A bracket closes the top of each gantry crane upright, a 90 mm square tube, and ties the track beam's end to it. Taking the centre of the tube's top as datum, the beam's end plate presses on a vertical plane 50 mm toward midspan, is 102 mm wide and reaches from 10 to 70 mm up. Two M12 bolts with 24 mm washers pass through it 34 mm up, 30 mm either side of centre. Together they pull with up to 52 kN toward midspan when the wheels catch on a floor joint. Dirt must stay out of the tube; 600 brackets a year.

A rolled S355 angle does both jobs: one leg caps the tube and the other takes the bolts. The pull turns the corner through the solid heel, with no weld at the point of greatest bending.

The bolts sit 19 mm above the lying leg, so the standing leg's root sees 52 kN × 19 mm / 3,825 mm³ = 258 MPa at 15 mm thickness. At 12 mm it would pass yield, with about 467 MPa. The 100 mm leg and 102 mm width leave a ledge of 5 to 6 mm round the tube for a 4 mm fillet, which also seals it. The standing leg is 70 mm, level with the end plate's top.

No 100 × 70 × 15 mm angle is rolled, so a 100 × 100 × 15 mm one is sawn to width, has one leg cut down to 70 mm and is drilled 13 mm in a jig. The washers clear the lying leg by 7 mm, but not the rolled angle's 12 mm root radius: their edges would ride about 1.1 mm up it and tilt the bolt heads. So each hole has a 26 mm spot-face on the standing leg's inner side, level with the flat of the leg, which stays 15 mm thick.

CAD program (build123d, mm):

```python
"""Head angle, drawn with its bolted leg flat: X is up and Z points away from midspan.

The origin is at the heel, 50 mm toward midspan from the centre of the tube's top.
"""

from build123d import *

CAP, HEAD_H, HEAD_T, HEAD_W = 100, 70, 15, 102  # the head angle's long leg caps the upright; the ledge all round takes its fillet weld
HOLE = 13
ROOT_R = 12  # between the rolled angle's legs
SPOT_D = 26  # spot-face that clears the root radius from under a 24 mm washer
HEAD_GAUGE = 60
HEAD_BOLT_DROP = 36  # under the top edge, with room for a spanner below the flange
SIDES = (-1, 1)
HEAD_HOLES = [(HEAD_H - HEAD_BOLT_DROP, j * HEAD_GAUGE / 2) for j in SIDES]
drilled_leg = HEAD_H
other_leg = CAP
thickness = HEAD_T
width = HEAD_W
holes = HEAD_HOLES
hole_d = HOLE

with BuildPart() as cleat:
    with BuildSketch(Plane.XZ):
        Rectangle(drilled_leg, thickness, align=(Align.MIN, Align.MIN))
        Rectangle(thickness, other_leg, align=(Align.MIN, Align.MIN))
    extrude(amount=width / 2, both=True)
    fillet(cleat.edges().filter_by(Axis.Y).sort_by_distance((thickness, 0, thickness))[0], ROOT_R)
    with Locations(holes):
        Hole(hole_d / 2)
    with Locations([(x, y, thickness) for x, y in holes]):  # spot-faces, level with the flat of the leg
        Cylinder(SPOT_D / 2, ROOT_R, align=(Align.CENTER, Align.CENTER, Align.MIN), mode=Mode.SUBTRACT)

result = cleat.part
```
